Lower rear cover of a robot's torso, with its three operating buttons. Datum: waist joint's centre; x left, y back, z up, in mm.

- Front shell meets it at y 0, half width 102 at z −29, 133 at 15, 147 at 113, 169 at 215. Its 2.9 mm plastic screws enter along y at (±160, 169), (±129, −1).
- Upper back shell's edge: (±88, 125), (±100, 175), (±100, 247), then level outward.
- Frame threads, M3: x ±70, y 50, z 22, facing sideways; y 65, (±112, 215), facing back.
- Ten-sided flank covers, 64 from centre to corner, centred at z 87.
- Shoulder swings above z 183, within y ±76.
- Battery: 200 wide, back to y 141, above z 111.
- Waist cables, 56 wide, leave below z 32.
- Buttons, M16, facing back at y 152: stop (0, 73), others (±64, 91).
- 40 a year.

The shell wraps half the torso, has openings on every side and carries buttons. One printed piece in tough resin, lacquered, does this without tools. The wall is 2.5 mm.

The torso's back slopes where the buttons go, but they must face straight back. Each gets a round pedestal, 32 mm across, that rises out of the slope. It is hollow, with 27 mm inside for the ring nut and a 2.5 mm floor with a 16.2 mm hole. The stop button stands in the middle, where a hand from behind finds it first.

Bosses reach in from the skin to the four frame threads, so the shell hangs on the frame and not on its neighbours. Pads along the front edge take the seam's screws and keep both skins level. The flank openings are round, and leave the ten-sided covers 1 mm of air at their corners and 4 mm at their flats. An arch 132 mm wide at the bottom leaves the waist's cables free to swing. The gap to the upper back shell is 0.3 mm.

The model, in build123d:

```python
"""Loin shell. Here z counts from the floor: the brief's datum, the waist joint's centre, lies at z 1125."""

import functools
import math
from types import SimpleNamespace as Sizes
from build123d import *

X, Y, Z = Vector(1, 0, 0), Vector(0, 1, 0), Vector(0, 0, 1)
CUT, KEEP = Mode.SUBTRACT, Mode.INTERSECT
PITCH = {2.5: 0.45, 3: 0.5, 4: 0.7, 5: 0.8, 6: 1.0, 8: 1.25, 10: 1.5, 16: 2.0}
CLEAR = {2.2: 2.6, 2.5: 2.9, 2.9: 3.4, 3: 3.4, 4: 4.5, 5: 5.5, 6: 6.6, 8: 9.0}
COUNTERBORE = {2.2: 4.8, 2.5: 5.2, 2.9: 6.5, 3: 6.5, 4: 7.6, 5: 9.5, 6: 11.0}
HEADS = {
    "ISO4762": {2.5: (4.5, 2.5, 2), 3: (5.5, 3, 2.5), 4: (7, 4, 3), 5: (8.5, 5, 4), 6: (10, 6, 5)},
    "ISO7380": {2.5: (4.7, 1.4, 1.5), 3: (5.7, 1.65, 2), 4: (7.6, 2.2, 2.5), 5: (9.5, 2.75, 3), 8: (14, 4.4, 5)},
    "ISO10642": {3: (6.72, 1.86, 2), 4: (8.96, 2.48, 2.5), 5: (11.2, 3.1, 3)},
    "TAPPING": {2.2: (4, 1.6, 1.5), 2.9: (5.5, 2.4, 2)},
}
CAP, BUTTON, SUNK, TAPPING = HEADS
WALL = 2.5  # printed covers
SEAM = 0.3  # between two covers
POST_D = 11


def at(origin, z=Z, x=None):
    """A place whose z axis points along z."""
    z = Vector(z).normalized()
    x = Vector(x) if x is not None else (X if abs(z.X) < 0.5 else Y)
    return Plane(Vector(origin), x_dir=x - z * x.dot(z), z_dir=z).location


def ring_of(count, pcd, z=0.0):
    """Places on a bolt circle, symmetric about both axes."""
    return [Rot(0, 0, (k + 0.5) * 360 / count) * Pos(pcd / 2, 0, z) for k in range(count)]


def eased(corners):
    """A half section (r, z) from corners (d, z) or (d, z, chamfer)."""
    points, out = [Vector(c[0] / 2, c[1]) for c in corners], []
    for k, corner in enumerate(corners):
        here, others = points[k], (points[k - 1], points[(k + 1) % len(points)])
        out += [here + (p - here).normalized() * corner[2] for p in others] if len(corner) > 2 else [here]
    return [(round(p.X, 4), round(p.Y, 4)) for p in out]


def outline(corners):
    """A sketch from corners (u, v) or (u, v, radius)."""
    with BuildSketch(mode=Mode.PRIVATE) as sketch:
        with BuildLine():
            Polyline(*[c[:2] for c in corners], close=True)
        make_face()
        for corner in corners:
            if len(corner) > 2:
                fillet(sketch.vertices().sort_by_distance((*corner[:2], 0))[0], corner[2])
    face = sketch.sketch.face()
    return face if face.normal_at().Z > 0 else -face


def disc(u, v, r):
    return Face(Wire.make_circle(r, Plane((u, v, 0))))


def pane(u0, u1, v0, v1, r=0):
    """A rectangle, with round corners if r is given."""
    return outline([(*corner, r) if r else corner for corner in ((u0, v0), (u1, v0), (u1, v1), (u0, v1))])


def both_halves(half):
    """The corners of an outline that is symmetric about u = 0, from those on its +u side."""
    return [*half, *((-c[0], *c[1:]) for c in reversed(half) if c[0])]


def prism(shape, plane, a, b):
    return Solid.extrude(shape.moved(plane.offset(a).location), plane.z_dir * (b - a))


def along_x(shape, x0, x1):
    """A sketch in (y, z), extruded."""
    return prism(shape, Plane.YZ, x0, x1)


def along_y(shape, y0, y1):
    """A sketch in (x, z), extruded."""
    return prism(shape, Plane.XZ, -y0, -y1)


def along_z(shape, z0, z1):
    """A sketch in (x, y), extruded."""
    return prism(shape, Plane.XY, z0, z1)


def evenly(rows, step=20):
    """Rows at even steps, on curves that pass through the given ones and never overshoot them."""
    gaps = [math.hypot(b[0] - a[0], max(abs(v - u) for u, v in zip(a[1:], b[1:]))) for a, b in zip(rows, rows[1:])]
    rates = [[(v - u) / h for u, v in zip(a, b)] for a, b, h in zip(rows, rows[1:], gaps)]
    slopes = [rates[0], *([2 * p * q / (p + q) if p * q > 0 else 0 for p, q in zip(a, b)] for a, b in zip(rates, rates[1:])), rates[-1]]
    out, count = [], max(round(sum(gaps) / step), 8)
    for i in range(count + 1):
        s, k = i * sum(gaps) / count, 0
        while k < len(gaps) - 1 and s > gaps[k]:
            s, k = s - gaps[k], k + 1
        t, h = s / gaps[k], gaps[k]
        out.append([(1 + 2 * t) * (1 - t) ** 2 * a + t * (1 - t) ** 2 * h * p + t * t * (3 - 2 * t) * b + t * t * (t - 1) * h * q for a, b, p, q in zip(rows[k], rows[k + 1], slopes[k], slopes[k + 1])])
    return out


def skin(rows, corners, crowns=None, wall=0, top=None, step=20):
    """A smooth body along z. corners(row) gives a section's points anticlockwise: creases with arcs of the given crowns
    between them, or else points of one closed curve. With wall it is the room inside, closed at the top if top is true."""
    rows = evenly(rows, step)
    levels, rings, wires = [r[0] for r in rows], [[Vector(*p) for p in corners(*r[1:])] for r in rows], []
    for k, (z, ring) in enumerate(zip(levels, rings)):
        if wall:
            below, above = max(k - 1, 0), min(k + 1, len(rows) - 1)
            drop = wall * (k / (len(rows) - 1)) ** 3 if top else 0
            moved = []
            for i, p in enumerate(ring):
                normals = [Vector(d.Y, -d.X).normalized() for d in (p - ring[i - 1], ring[(i + 1) % len(ring)] - p)]
                out = (normals[0] + normals[1]).normalized()
                lean = (rings[below][i] - rings[above][i]).dot(out) / (levels[above] - levels[below])
                moved.append(p - out * ((wall * math.hypot(1, lean) - lean * drop) / (out.dot(normals[0]) if crowns else 1)))
            ring, z = moved, z - drop - (k == 0) + (k == len(rows) - 1 and not top)
        ring = [p + Z * z for p in ring]
        if crowns:
            sides = zip(ring, ring[1:] + ring[:1], crowns)
            wires.append(Wire([Edge.make_three_point_arc(a, (a + b) / 2 + (b - a).cross(Z) * c, b) if c else Edge.make_line(a, b) for a, b, c in sides]))
        else:
            wires.append(Wire([Edge.make_spline(ring, periodic=True, parameters=list(range(len(ring) + 1)))]))
    return Solid.make_loft(wires)


def posts(bolts, reach=150, d=POST_D):
    """The bosses through which a cover is screwed to its frame."""
    return [rod(p, d, -bolts.grip, reach) for p in bolts.places]


def turned(corners):
    """A solid of revolution about z."""
    with BuildPart(mode=Mode.PRIVATE) as part:
        with BuildSketch(Plane.XZ):
            add(outline(eased(corners)))
        revolve(axis=Axis.Z)
    return part.part.solid()


def rod(place, d, z0, z1):
    """A cylinder along the z axis of a place."""
    return Solid.make_cylinder(d / 2, abs(z1 - z0), Plane(place * Pos(0, 0, min(z0, z1))))


def screws(kind, d, length, grip, places, bright=False):
    """A set of screws. Each place is the face that the head bears on; the thread begins grip below it."""
    size = f"{'' if kind == TAPPING else 'M'}{d}x{length}"
    name = dict(zip(HEADS, ("cap", "button", "countersunk", "tapping")))[kind] + " screw "
    name = ("Bright " + name if bright else name.capitalize()) + size
    return Sizes(kind=kind, d=d, length=length, grip=grip, places=list(places), name=name, sold_as=f"{kind} {size}", finish="steel" if bright else "blackened steel")


def seats(bolts, sink=0.0, frame=Location()):
    """Cuts the clearance holes for a set of screws, with a counterbore or countersink that reaches sink above the head's face."""
    d, head = bolts.d, HEADS[bolts.kind][bolts.d][0]
    if bolts.kind == SUNK:
        top = [(CLEAR[d], (CLEAR[d] - head) / 2), (head + 1, 0.5), (head + 1, sink + 0.6), (0, sink + 0.6)]
    else:
        wide = max(COUNTERBORE[d], head + 0.5)
        top = [(CLEAR[d], 0), (wide, 0), (wide, sink), (0, sink)] if sink else [(CLEAR[d], 0.2), (0, 0.2)]
    hole = turned([(0, -bolts.grip - 0.01), (CLEAR[d], -bolts.grip - 0.01), *top])
    add([hole.moved(frame * p) for p in bolts.places], mode=CUT)


def pilots(bolts, frame=Location()):
    """Cuts the pilot holes for a set of tapping screws."""
    add([rod(frame * p, 0.8 * bolts.d, 0.01 - bolts.grip, -bolts.length - 1.5) for p in bolts.places], mode=CUT)


DISC_GAP, MID_GAP = 0.3, 1  # outside the discs, and between them
PROUD = 2  # output bearing beyond the housing's face
WEB = 5
BOARD_T = 1.6
BOARD_SCREWS = 48
BOARD_PAD = 0.5
COVER_FLOOR, COVER_HIGH = 3, 9
SOCKET_W = 15.6
SOCKET_DEEP = 6.5
MAGNET_GAP = 2.2
HOLDER_H = 6
HOLDER_CLEAR = 1
EFFICIENCY = 0.9


def actuator_sizes(**given):
    """Adds the levels along the axis that follow from the given sizes."""
    a = Sizes(**given)
    a.motor = a.name
    a.bore, a.outer, a.width = a.bearing
    a.top = -a.flange_t - 1  # output bearing's front
    a.face = a.top - PROUD  # housing's face
    a.plate = a.flange_t  # link plate that goes on it
    a.back = a.top - a.width  # output bearing's back
    a.hub_end = a.back - a.nose
    a.middle = a.hub_end - DISC_GAP - a.disc_t - MID_GAP / 2  # between the discs
    a.web = 2 * a.middle - a.hub_end
    a.stack_top = a.web - WEB - 1 - a.winding
    a.stack_end = a.stack_top - a.stack
    a.end = a.stack_end - a.winding  # housing's back
    a.length = COVER_HIGH - a.end
    a.floor = COVER_FLOOR - a.length
    a.board = a.floor + BOARD_PAD
    a.chips = a.board + BOARD_T
    a.tail = a.chips + MAGNET_GAP + HOLDER_H + HOLDER_CLEAR  # crankshaft's end
    a.front_bearing = a.hub_end + a.setback
    a.rear_bearing = a.web - DISC_GAP - a.journal[2]
    a.carrier, a.carrier_end = a.drive_pcd + a.drive_pin[0] + 6, a.rear_bearing - 1
    a.pin_end = a.web - a.journal[2] + 0.5
    a.disc_bore, a.ring_bore = a.eccentric + 2 * a.needle, a.pin_circle - 0.2  # a lip at the bore's end keeps the rollers in
    a.hollow = round(a.draw - PITCH[a.draw] + 0.01, 1)
    a.opening = a.flange + 3  # link's bore round the flange
    a.pins = [Rot(0, 0, 90 / a.lobes + k * 360 / a.pin_count) * Pos(a.drive_pcd / 2, 0, 0) for k in range(a.pin_count)]
    a.rollers = [Rot(0, 0, k * 360 / (a.lobes + 1)) * Pos(a.pin_circle / 2, 0, a.web) for k in range(a.lobes + 1)]
    a.keys = [Rot(0, 0, 180 / (a.lobes + 1) + k * 360 / a.key_count) * Pos(a.key_pcd / 2, 0, a.web) for k in range(a.key_count)]
    a.sockets = {s: Rot(0, 0, s * math.degrees(math.atan((SOCKET_W / 2 + 1.5) / (a.can / 2 - SOCKET_DEEP)))) * Pos(0, -a.can / 2, -a.length) for s in (1, -1)}
    a.mount = screws(CAP, 4, 10, a.plate - 4.2, ring_of(a.count, a.mount_pcd, a.face + a.plate - 4.2))
    a.cover = screws(BUTTON, 2.5, 14, COVER_HIGH, [Rot(0, 0, 90 + 120 * k) * at((a.can / 2 - 2.5, 0, -a.length), -Z) for k in range(3)])
    a.driver = screws(BUTTON, 2.5, 5, BOARD_T + BOARD_PAD, [Pos(s * BOARD_SCREWS / 2, 0, a.board + BOARD_T) for s in (1, -1)])
    a.rated = round(a.torque[0] * a.lobes * EFFICIENCY)
    a.peak = min(round(a.torque[1] * a.lobes * EFFICIENCY), a.limit)  # the driver's current limit
    return a


LARGE = actuator_sizes(
    name="Large", od=104, can=95, band=8.5, groove=3, count=8, mount_pcd=97, flange=78, flange_t=8, output_pcd=65,
    bearing=(60, 90, 13), seam=74, bearing_grams=(173, 127), nut=72, nose=3.6,  # crossed roller bearing
    lobes=40, pin_circle=76, pin_d=3, throw=0.65, disc_t=6, eccentric=20, needle=3, needle_long=5, key=(3, 8), key_count=6, key_pcd=84.4,
    drive_pin=(8, 32), pin_count=6, drive_pcd=46, roller=10.5,
    journal=(15, 28, 7), journal_name="6902", journal_seam=19.5, setback=4, shoulder=17.5, tail_d=11, draw=8,
    stator=85, stack=23, winding=5.5, gap_d=63, rotor_bore=51, torque=(2.4, 6.7), limit=160, motor_grams=(464, 191),
)
WAIST_DRIVE = at((59, 0, 1222), -X, -Z)  # local y points forward
MOUNT_IN = WAIST_DRIVE.position.X + 3
MOUNT_OUT = MOUNT_IN + LARGE.plate
FRAME_HALF, FRAME_T = 60, 5  # front and back plates
NECK_YAW = at((0, -8, 1460))
FRONT, BACK = -FRAME_HALF - FRAME_T, FRAME_HALF + FRAME_T


def on_plate(kind, d, length, grip, y, spots):
    """Screws into the face of the front or back plate that lies at y."""
    out = 1 if y in (BACK, -FRAME_HALF) else -1
    return screws(kind, d, length, grip, [at((x, y + out * grip, z), Y * out) for x, z in spots])


def pairs(*spots):
    return [(s * x, z) for x, z in spots for s in (1, -1)]


RECESS_Z, RECESS_W, RECESS_H, RECESS_FLOOR = 1334, 192, 50, -119
CHEST_SCREWS = on_plate(CAP, 3, 8, 3, FRONT, pairs((36, 1417), (63, 1343)))
BACK_SCREWS = on_plate(CAP, 3, 8, 3, BACK, pairs((112, 1392), (112, 1340)))
BELLY_SCREWS, LOIN_SCREWS = (screws(CAP, 3, 10, 3, [at((s * (MOUNT_OUT + 3), y, 1147), X * s) for s in (1, -1)]) for y in (-50, 50))
FLANK_Z = 1212
FLANK_R = 64
BUTTONS = {name: at((x, 152, z), Y) for name, x, z in (("Stop button", 0, 1198), ("Start button", 64, 1216), ("Main switch", -64, 1216))}
PEDESTAL_D = 32  # lifts each button clear of the shell
UPPER_SEAM_SCREWS, LOWER_SEAM_SCREWS = (screws(TAPPING, 2.9, 13, 3, [at((x, -3 - SEAM / 2, z), -Y) for x, z in pairs(*spots)]) for spots in (((141, 1525), (160, 1294)), ((129, 1124),)))
SCOOP_D, SCOOP_BACK = 13, 19  # scoops at the upper seam screws, and where their twins in the back begin
SEAM_PAD = (30, 1113, 1135, 135)  # half length, bottom, top and face of the pads round the lower ones
CHEST_POCKET_D = 22  # round the two screws in the recess
TORSO_ROWS = [
    (1096, 56, -44, 98, -30, 98, 44, 56, 62), (1112, 76, -68, 119, -41, 119, 55, 65, 85), (1140, 84, -87, 127, -48, 127, 65, 72, 108), (1180, 78, -109, 127, -58, 128, 75, 84, 129),
    (1238, 62, -128, 139, -70, 140, 85, 102, 146), (1283, 83, -132, 157, -71, 155, 90, 106, 149), (1340, 105, -128, 162, -76, 158, 92, 108, 149),
    (1400, 128, -116, 162, -80, 157, 92, 108, 149), (1440, 141, -102, 162, -78, 157, 88, 108, 147), (1480, 149, -80, 163, -62, 159, 70, 112, 114),
    (1511, 146, -56, 158, -41, 156, 47, 118, 74), (1526, 132, -40, 144, -28, 143, 32, 112, 52), (1536, 117, -24, 129, -15, 129, 18, 104, 32),
]
SHIELD_PROUD = 1.5
BACK_PANEL = [(88, 1250, 14), (100, 1300, 100), (100, 1372)]
COLLAR_X = (0, 45, 80, 110, 140, 175)
COLLAR_BAND = [(-150, 5.5, 1355, 1357, 1376, 1412, 1474, 1560), (-40, 5.5, 1513, 1512, 1508, 1517, 1573, 1650)]
COLLAR_RISE = [(-155, 8, 1269, 1266, 1258, 1230, 1190, 1140), (-35, 8, 1605, 1602, 1594, 1566, 1526, 1476)]
COLLAR_SADDLE = [(-120, 4.5, 1428, 1431, 1444, 1470, 1535, 1630), (-60, 4, 1484, 1486, 1497, 1511, 1546, 1630), (-25, 3.2, 1496, 1500, 1520, 1538, 1564, 1630), (170, 3.2, 1503, 1506, 1526, 1544, 1570, 1630)]
NECK_R = 47.5
ARCH_HALF, ARCH_TOP = 88, 1178
BACK_ARCH_HALF, BACK_ARCH_TOP = 66, 1157


def above(rows, wall):
    """All that lies over one facet of the collar."""
    sections = []
    for y, thick, *heights in rows:
        points = [Vector(x, y, z - thick * bool(wall)) for x, z in both_halves(list(zip(COLLAR_X, heights))[::-1])]
        ends = [points[-1], *(Vector(p.X, y, 1700) for p in (points[-1], points[0])), points[0]]
        sections.append(Wire([Edge.make_spline(points, parameters=[-p.X for p in points]), *(Edge.make_line(a, b) for a, b in zip(ends, ends[1:]))]))
    return Solid.make_loft(sections, ruled=True)


@functools.cache
def torso_body(wall):
    corners = lambda *v: both_halves(list(zip(v[::2], v[1::2])))
    body = skin(TORSO_ROWS, corners, (0.015, 0.052, 0.08, 0.04, 0.08, 0.052, 0.015, 0.045), wall, top=True)
    slot = lambda y, less: pane(less - RECESS_W / 2, RECESS_W / 2 - less, RECESS_Z - RECESS_H / 2 + less, RECESS_Z + RECESS_H / 2 - less, RECESS_H / 2 - less - 2).moved(Plane.XZ.offset(-y).location).outer_wire()
    recess = Solid.make_loft([slot(RECESS_FLOOR + SHIELD_PROUD + wall, 7 - wall), slot(-146, -4 - wall)], ruled=True)
    return body.cut(above(COLLAR_SADDLE, wall)).cut(above(COLLAR_BAND, wall) & above(COLLAR_RISE, wall)).cut(recess)


def chest_pockets(wall):
    return [rod(at((x, RECESS_FLOOR + 4 + wall, z), -Y), CHEST_POCKET_D + 2 * wall, 0, 40) for x, _, z in (p.position for p in CHEST_SCREWS.places[2:])]


def seam_pilots(bolts):
    """Pads that close the seam under its screws, and their pilot holes."""
    add([rod(p, 7, -bolts.grip, -bolts.grip - 1) for p in bolts.places])
    pilots(bolts)


@functools.cache
def torso_shell(proud=0):
    """The whole shell, with its skin so much further forward."""
    bosses = [post for bolts in (CHEST_SCREWS, BACK_SCREWS, BELLY_SCREWS, LOIN_SCREWS) for post in posts(bolts, d=12)]
    bosses += [rod(p, SCOOP_D + 2 * WALL, -90, 90) for p in UPPER_SEAM_SCREWS.places] + [rod(p, POST_D, -18, 90) for p in LOWER_SEAM_SCREWS.places] + chest_pockets(WALL)
    half, z0, z1, face = SEAM_PAD
    throat = along_z(outline(both_halves([(52, -80, 10), (30, -45)])), 1440, 1520) & above(COLLAR_SADDLE, 0).moved(Pos(0, -proud, -1.2))
    with BuildPart() as shell:
        add(torso_body(0).moved(Pos(0, -proud, 0)))
        add([along_x(pane(-half, half, z0, z1, 4), *sorted((s * 110, s * face))) for s in (1, -1)])
        add(torso_body(WALL).moved(Pos(0, -proud, 0)).cut(*bosses), mode=CUT)
        add([throat, *chest_pockets(0)], mode=CUT)
        add([rod(p, SCOOP_D, start, end) for p in UPPER_SEAM_SCREWS.places for start, end in ((2, 110), (-SCOOP_BACK, -110))], mode=CUT)
        add(rod(NECK_YAW, 2 * NECK_R + 4, 5, 100), mode=CUT)
        for s in (1, -1):
            add(along_x(Face(Wire(Edge.make_ellipse(100, 76))).rotate(Axis.Z, 90).moved(Pos(0, 1408)), *sorted((s * 128, s * 200))), mode=CUT)  # shoulder opening
            add(along_x(disc(0, FLANK_Z, FLANK_R + 1), *sorted((s * 100, s * 200))), mode=CUT)
        add(along_y(pane(-ARCH_HALF, ARCH_HALF, 1030, ARCH_TOP, 46), -160, -10).cut(*posts(BELLY_SCREWS, d=12.2)), mode=CUT)
        add(along_y(pane(-BACK_ARCH_HALF, BACK_ARCH_HALF, 1030, BACK_ARCH_TOP, 16), 10, 160), mode=CUT)
    return shell.part


def torso_half(s):
    """The front (-1) or the back (1)."""
    return along_z(pane(-210, 210, *sorted((s * SEAM / 2, s * 190))), 1000, 1590)


def within(edge, gap=0):
    """What lies inside and above the edge of the breastplate or of the back panel."""
    half = [(x + gap, z - gap, *radius) for x, z, *radius in edge]
    return along_y(outline(both_halves([*half, (200, half[-1][1]), (200, 1600)])), -200, 200)


def some(bolts, start, stop=None):
    """A part of a set of screws."""
    return Sizes(**{**vars(bolts), "places": bolts.places[start:stop]})


with BuildPart() as shell:
    add(torso_shell())
    add(torso_half(1).cut(within(BACK_PANEL, SEAM)), mode=KEEP)
    for place in BUTTONS.values():
        add(turned([(0, -22), (PEDESTAL_D, -22), (PEDESTAL_D, 0, 1), (0, 0)]).moved(place))
        add([rod(place, PEDESTAL_D - 2 * WALL, -30, -WALL), rod(place, 16.2, -5, 5)], mode=CUT)
    seats(LOIN_SCREWS, 90)
    seats(some(BACK_SCREWS, 2), 110)
    seam_pilots(some(UPPER_SEAM_SCREWS, 2))
    seam_pilots(LOWER_SEAM_SCREWS)

result = shell.part
```
